Thirteen of these go into each transformer, 26,000 a year. Each joins a fitter's M4 ring lug, up to 8.5 mm wide, to a lead soldered underneath, and carries up to 10 A.

It sits on a plastic deck; measure from the deck's top and the screw's axis. The deck is 4.5 mm thick. It has a screw hole and two slots, each 5.0 × 1.4 mm, centred 5.6 mm either side of the axis. A recess in its top, 5.2 mm wide, 12.8 mm long and 1 mm deep, runs over both slots and leaves room for bends. An M4 nut, 7 mm across flats, lies in a pocket in the deck and must be trapped there. Barriers leave 9 mm of width above the deck. Below it is a chamber 8.6 mm wide, whose skirt ends 13.5 mm down. The lead's strands, up to 1.8 mm across, must be soldered below that skirt, and nothing may hang lower than 18 mm.

The terminal must not turn or lift when the screw is worked. A screwdriver may push on it with 100 N. The air is at 40 °C.

One strip can be contact, conductor and anchor if it is bent into a U. At 26,000 a year a small progressive die pays. C260 brass, 1.2 mm thick, takes the 1 mm inside bends, and tin plating helps it solder.

The pad is 8.4 × 8 mm, which leaves 0.3 mm to each barrier and covers the nut. It passes the screwdriver's push to the deck.

Two 4.8 mm legs go through the slots, so the terminal cannot turn. Once it is fitted, the legs' edges are shaved out into lugs under the deck. They measure 6.4 mm across, against a 5.0 mm slot, so it cannot lift either.

The long leg ends 17.5 mm below the deck's top. Its 2.4 mm eye takes the 1.8 mm strands, and the eye's upper edge is 13.8 mm down, just clear of the skirt. The short leg only anchors.

Shaving narrows the long leg to 4.0 × 1.2 = 4.8 mm², so 10 A gives 2.1 A/mm² there.

CAD program (CadQuery, mm):

```python
"""Terminal. As fitted: the edges of both legs are shaved up into lugs under the block's deck"""

import cadquery as cq

M4_CLEAR = 4.5
SEAT_Z = 6
DECK_T = 4.5
TERMINAL_T, TERMINAL_R, PAD_W, PAD_L, PAD_R = 1.2, 1, 8.4, 8, 1
TAIL_Y, TAIL_W, ANCHOR_L, STAKE_W, STAKE_H = 6.2, 4.8, 10, 0.8, 1.2
EYE_D, EYE_DROP, TAIL_DROP = 2.4, 9, 11.5  # the eye takes the strands of a 2 mm2 lead, 1.8 across


def angle(leg, flange, width, t, radius):
    """Sheet bent square: heel on the x axis, leg up, flange toward -y."""
    return (
        cq.Workplane("YZ")
        .polyline([(0, 0), (0, leg), (-t, leg), (-t, t), (-flange, t), (-flange, 0)])
        .close()
        .extrude(width / 2, both=True)
        .edges("|X")
        .edges(cq.selectors.NearestToPointSelector((0, -t, t)))
        .fillet(radius)
        .edges("|X")
        .edges(cq.selectors.NearestToPointSelector((0, 0, 0)))
        .fillet(radius + t)
    )


def terminal_blank():
    """Contact face on z = 0, for an M4 ring lug to 8.5 wide; the solder tail and the anchor opposite point up."""
    blank = (
        cq.Workplane("XY")
        .box(PAD_W, PAD_L, TERMINAL_T, centered=(True, True, False))
        .edges("|Z")
        .fillet(PAD_R)
    )
    for turn, leg in ((0, TERMINAL_T + SEAT_Z + TAIL_DROP), (180, ANCHOR_L)):
        bent = angle(leg, TAIL_Y, TAIL_W, TERMINAL_T, TERMINAL_R)
        blank = blank.union(bent.translate((0, TAIL_Y, 0)).rotate((0, 0, 0), (0, 0, 1), turn))
    hole = cq.Workplane("XY").circle(M4_CLEAR / 2).extrude(TERMINAL_T)
    eye = (
        cq.Workplane("XZ", origin=(0, TAIL_Y, TERMINAL_T + SEAT_Z + EYE_DROP))
        .circle(EYE_D / 2)
        .extrude(TERMINAL_T)
    )
    return blank.cut(hole).cut(eye)


edge, deck = TAIL_W / 2, TERMINAL_T + DECK_T
lug = [(edge, deck), (edge + STAKE_W, deck), (edge, deck + STAKE_H)]
scar = [(edge, deck + STAKE_H), (edge, deck + 3 * STAKE_H), (edge - STAKE_W / 2, deck + 1.5 * STAKE_H)]

terminal = terminal_blank()
for y in (TAIL_Y, TERMINAL_T - TAIL_Y):
    leg_face = cq.Workplane("XZ", origin=(0, y, 0))
    for side in (1, -1):
        terminal = terminal.union(
            leg_face.polyline([(side * x, z) for x, z in lug]).close().extrude(TERMINAL_T)
        )
        terminal = terminal.cut(
            leg_face.polyline([(side * x, z) for x, z in scar]).close().extrude(TERMINAL_T)
        )

result = terminal
```
